Each front wheel of our site robot is held upright by a lower arm and an upper link. This is the link.

It joins two shoulder screws with parallel axes, 65.8 mm apart; take the inner one as datum. Both screws are 4 mm thick and have 5.4 mm between the head and the face they seat on. The link swings through roughly 40° as the wheel rises and falls, and it must never bind. The wheel's angle needs no adjustment in service.

In a hard turn it is pulled or pushed with about 60 N. It meets grit and the odd knock, and technicians want to swap a broken one on site with a screwdriver. A robot has two, so make 40 a year.

With no adjustment asked for, a threaded rod with two ball ends would only add pieces. One bar with an eye at each end does the job, sintered in PA12, which bends under a knock and needs no tool.

The eyes are 5 mm wide, so each has 0.4 mm of side play under its screw head. Their holes are 4.2 mm, which lets them turn freely with some grit about. Round each hole stands 2.1 mm of wall: 60 / (2 × 2.1 × 5) is about 3 MPa.

Pushing is the harder case, because a thin bar buckles. The bar is 6 mm high and 4.4 mm thick, with corners rounded by 1 mm. With a stiffness of 1,700 MPa it would buckle at π² × 1,700 × 39.2 / 65.8² = 152 N, more than twice the load. It is thinner than the eyes, so only they touch the screw heads and seats. Both ends are alike, so it can't be fitted wrongly.

The model, in FreeCAD:

```python
"""Front camber link."""

import math
import FreeCAD as App
import Part
from FreeCAD import Vector

GAP = 0.2  # between printed faces that move
SHOULDER_D = 4
EYE_D = 8.4
EYE_W = 5
LINK_T = 6
Y = Vector(0, 1, 0)

link_in, link_out = (35, 29), (99.5, 16)


def span_of(a, b):
    return math.dist(a, b)


def barrel(d, x):
    return Part.makeCylinder(d / 2, EYE_W, Vector(x, -EYE_W / 2, 0), Y)


def make_camber_link(link_in, link_out):
    length = span_of(link_in, link_out)
    eyes = [0, length]
    width = EYE_W - 0.6
    link = Part.makeBox(length, width, LINK_T, Vector(0, -width / 2, -LINK_T / 2))
    link = link.makeFillet(1, [e for e in link.Edges if e.BoundBox.XLength > length / 2])
    link = link.multiFuse([barrel(EYE_D, x) for x in eyes]).removeSplitter()
    for x in eyes:
        link = link.cut(barrel(SHOULDER_D + GAP, x))
    return link


front_link = make_camber_link(link_in, link_out)

result = front_link
Part.show(result)
```
